A robot's swing arm turns about this tube. It sits midway between two frame plates 56 mm apart and houses two flanged plain bushes, each 18 mm outside and 16 mm long with a 1 mm flange, that run on a fixed 16 mm sleeve; two 5 mm steel arm plates, 42 mm apart inside, are joined to it, with holes cut to suit the tube in round ends of 38 mm. When the robot turns on the spot, side load on the wheel tilts the arm with 60 N m, in mud and grit, and 60 tubes are made a year.

The tilting load wants the bushes as far apart as the frame allows. A length of 53.6 mm, two 1 mm flanges and 0.2 mm of play at each side fill the 56 mm gap. The bushes' centres are then 37.6 mm apart, so 60 N m puts 1.6 kN on each, or 6 MPa over 16 × 16 mm.

The outside is 26 mm. This gives a 4 mm wall round the 18 mm bore and leaves about 6 mm of arm plate round the tube. The ends stand 0.8 mm proud of the plates, so the flanges seat on the tube's turned faces.

Mild steel S235 welds to the plates without preheating. Welding pulls a thin tube out of round, so it is turned and drilled first and the bore reamed once the arm is welded. All edges have 0.5 mm chamfers, which also lead the bushes in.

The part in build123d (millimetres):

```python
"""Pivot tube."""

import math
from build123d import *

def sin(a): return math.sin(math.radians(a))


def tan(a): return math.tan(math.radians(a))


TUBE_D = 26
TUBE_BORE = 18
TUBE_HALF = 26.8


def outline(corners, closed=True):
    """A wire through corners (x, y, z) or (x, y, z, radius)."""
    spots, turns = [Vector(*tuple(c)[:3]) for c in corners], []
    for k, (corner, p) in enumerate(zip(map(tuple, corners), spots)):
        if len(corner) > 3 and corner[3]:
            a, b = (spots[k - 1] - p).normalized(), (spots[(k + 1) % len(spots)] - p).normalized()
            half, r = a.get_angle(b) / 2, corner[3]
            turns.append([p + a * (r / tan(half)), p + (a + b).normalized() * (r / sin(half) - r), p + b * (r / tan(half))])
        else:
            turns.append([p])
    edges = []
    for turn, onward in zip(turns, turns[1:] + turns[:closed]):
        if len(turn) == 3:
            edges.append(Edge.make_three_point_arc(*turn))
        if (onward[0] - turn[-1]).length > 1e-6:
            edges.append(Edge.make_line(turn[-1], onward[0]))
    return Wire(edges)


def turned(profile, mode=Mode.ADD, at=Location()):
    """Revolves corners (r, z) or (r, z, chamfer) about z."""
    spots, cut = [Vector(c[0], 0, c[1]) for c in profile], []
    for k, (corner, p) in enumerate(zip(profile, spots)):
        cut += [p + (q - p).normalized() * corner[2] for q in (spots[k - 1], spots[(k + 1) % len(spots)])] if len(corner) > 2 else [p]
    add(Solid.revolve(Face(outline(cut)), 360, Axis.Z).moved(at), mode=mode)


with BuildPart() as part:
    turned([(TUBE_BORE / 2, -TUBE_HALF, 0.5), (TUBE_D / 2, -TUBE_HALF, 0.5), (TUBE_D / 2, TUBE_HALF, 0.5), (TUBE_BORE / 2, TUBE_HALF, 0.5)])

result = part.part
```
